Meter wires are clamped by this part on a #10-32 stud, at up to 2 N·m. The stud stands in a channel whose walls are 11.3 mm apart and rise 9.2 mm above its floor. On the floor lie the wire's lug and a 1 mm test ear, which is flat only to 4.4 mm from the stud's axis before it bends up. Installers work from above with a 3/8 in socket that is too wide to enter the channel. The stud reaches 18.2 mm above the floor. The block is used in damp outdoor boxes; the yearly number is 200,000.

A plain nut would sit down between the walls, where the socket can't reach it. This one is 11.5 mm high: a round collar 6 mm long carries a hexagon 5.5 mm high and 9.5 mm across flats. Standing on the ear, it shows 3.3 mm of hexagon above the walls, and more with a lug beneath.

The collar is 8.5 mm across, so it presses only on the flat of the ear and stays off its bend. At 2 N·m the clamping force is about 2 kN; over the collar's ring around a 5 mm hole, 37 mm², that is 54 MPa.

The nut is brass, to suit damp and a current-carrying joint. Cold forming shapes hexagon and collar together and pierces the core, so little brass is lost at this volume. The #10-32 thread then runs right through.

The part in FreeCAD (millimetres):

```python
"""Terminal nut."""

import math

import FreeCAD as App
import Part
from FreeCAD import Vector

STUD_D = 4.83
NUT_AF, NUT_H, NUT_HEX_H, NUT_COLLAR = 9.5, 11.5, 5.5, 8.5  # for a 3/8 in wrench


def hexagon(across_flats, height):
    """A hexagon on z = 0 with its corners chamfered at 30 degrees."""
    flat, drop = across_flats / 2 - 0.1, 1.2 * math.tan(math.radians(30))
    radius = across_flats / 2 / math.cos(math.radians(30))
    corners = [
        Vector(radius * math.cos(math.radians(a)), radius * math.sin(math.radians(a)), 0)
        for a in range(0, 360, 60)
    ]
    prism = Part.Face(Part.makePolygon(corners + corners[:1])).extrude(Vector(0, 0, height))
    profile = Part.makePolygon([
        Vector(0, 0, 0),
        Vector(0, 0, height),
        Vector(flat, 0, height),
        Vector(flat + 1.2, 0, height - drop),
        Vector(flat + 1.2, 0, drop),
        Vector(flat, 0, 0),
        Vector(0, 0, 0),
    ])
    turned = Part.Face(profile).revolve(Vector(0, 0, 0), Vector(0, 0, 1), 360)
    return prism.common(turned)


nut = Part.makeCylinder(NUT_COLLAR / 2, NUT_H - NUT_HEX_H)
nut = nut.fuse(hexagon(NUT_AF, NUT_HEX_H).translated(Vector(0, 0, NUT_H - NUT_HEX_H)))
nut = nut.cut(Part.makeCylinder(STUD_D / 2, NUT_H + 2, Vector(0, 0, -1)))

result = nut.removeSplitter()
Part.show(result)
```
